A tracked robot needs a driving wheel for each of its two tracks, six a year in all. The datum is the track's middle plane.

- Track: plastic links of 8.5 mm pitch on knuckles 4 mm thick. Windows for teeth, 4.4 mm wide, are centred 13 mm either side of the datum. Guide horns in the middle stand 6 mm inward from the line of the pins.
- Speed: unloaded, the shaft turns at about 149 rpm, and the robot should then run at 0.35 m/s.
- Shaft: 5.95 mm steel with two flats 4.8 mm apart, from 15 mm inboard to its end 9 mm outboard. The end has an M3 thread, 8 mm deep.
- Torque: 0.4 N m in work, 1.2 N m at stall.
- Hull wall 25 mm inboard, skirt 22.9 mm outboard.
- Dust and grit; the wheel must come off from outside.

The speed fixes the size. Seventeen teeth of 8.5 mm pitch give a pitch radius of 23 mm, and 149 rpm then makes 0.36 m/s.

Two toothed rings and a drum would be several operations on a mill. Printed from PA12 powder they are one piece, which suits six a year. The rings are 3 mm wide and have 0.7 mm a side in the track's windows. The drum's radius is 16 mm. On the wheel the middle of each straight link lies 0.4 mm inside the pitch circle, so the drum is 0.6 mm clear of the guide horns.

The bore copies the shaft's flats over 24 mm. At stall their edges press the nylon with about 24 MPa, and with 8 MPa in work. A shorter seat would raise that in proportion. The seat has only 0.1 mm of play across the flats, and powder printing holds about 0.2 mm. So each wheel must be tried on its shaft: a tight seat is eased with a needle file, and a wheel that rocks is printed anew.

A 3 mm wall beyond the shaft's end takes one M3 screw, sunk in an 8 mm recess and reached from outside. Six 7 mm holes lighten the drum.

The model, in build123d:

```python
"""Sprocket."""

import math
from build123d import *

M3_CLEAR = 3.4
TRACK_Y = 87
TRACK_PITCH = 8.5
KNUCKLE_R = 2
GUIDE_HORN = 6
TOOTH_LANE, TOOTH_WIDTH = 13, 3
SPROCKET_TEETH = 17
SPROCKET_WIDTH = 30
SPROCKET_R = SPROCKET_TEETH * TRACK_PITCH / (2 * math.pi)
BOX_Y = 37.5
LARGE_BUSH = (6, 8, 10)
SHAFT_FLAT = 2.4
SHAFT_END = 58.5


def rods(points, way, d, length, mode=Mode.ADD):
    """Cylinders that start at the points and run along way."""
    with Locations(*[Plane(p, z_dir=way) for p in points]):
        Cylinder(d / 2, length, align=(Align.CENTER, Align.CENTER, Align.MIN), mode=mode)


def holes(points, way, d, depth):
    rods(points, way, d, depth, Mode.SUBTRACT)


def outline(points, corner=0):
    """A face from its corners; a third number is that corner's own radius."""
    face = Face(Wire.make_polygon([p[:2] for p in points]))
    face = face if face.normal_at().Z > 0 else Face(Wire.make_polygon([p[:2] for p in points[::-1]]))
    for p in points:
        if radius := p[2] if len(p) > 2 else corner:
            face = face.fillet_2d(radius, [min(face.vertices(), key=lambda v: math.hypot(v.X - p[0], v.Y - p[1]))])
    return face


def along_z(face, z0, z1, mode=Mode.ADD):
    extrude(Plane.XY.offset(z0) * face, amount=z1 - z0, dir=(0, 0, 1), mode=mode)


def turn(profile, mode=Mode.ADD):
    """Revolves (radius, z) corners about z."""
    revolve(Plane.XZ * outline(profile), Axis.Z, mode=mode)


def ring(bore, d, z0, z1, edge=0.2):
    """The profile of a ring with broken edges."""
    a, b = bore / 2, d / 2
    return [(a + edge, z0), (b - edge, z0), (b, z0 + edge), (b, z1 - edge), (b - edge, z1), (a + edge, z1), (a, z1 - edge), (a, z0 + edge)]


Z = Vector(0, 0, 1)

half, drum_r, shaft_end = SPROCKET_WIDTH / 2, SPROCKET_R - GUIDE_HORN - 1, BOX_Y + SHAFT_END - TRACK_Y
with BuildPart() as sprocket:
    turn(ring(M3_CLEAR, 2 * drum_r, -half, half, 0.5))
    with BuildSketch() as teeth:
        Circle(SPROCKET_R + 2.4)
        Circle(drum_r - 1, mode=Mode.SUBTRACT)
        with PolarLocations(SPROCKET_R, SPROCKET_TEETH):
            Circle(KNUCKLE_R + 0.05, mode=Mode.SUBTRACT)
            add(outline([(-0.8, -1.88), (3, -4.3), (3, 4.3), (-0.8, 1.88)]), mode=Mode.SUBTRACT)
    for z in (-TOOTH_LANE, TOOTH_LANE):
        along_z(teeth.sketch, z - TOOTH_WIDTH / 2, z + TOOTH_WIDTH / 2)
    with BuildSketch() as seat:
        Circle(LARGE_BUSH[0] / 2 + 0.05)
        Rectangle(2 * SHAFT_FLAT + 0.1, 8, mode=Mode.INTERSECT)
    along_z(seat.sketch, -half, shaft_end, Mode.SUBTRACT)
    holes([(0, 0, shaft_end + 3)], Z, 8, half)
    with PolarLocations(10.2, 6):
        Cylinder(3.5, SPROCKET_WIDTH, mode=Mode.SUBTRACT)

result = sprocket.part
```
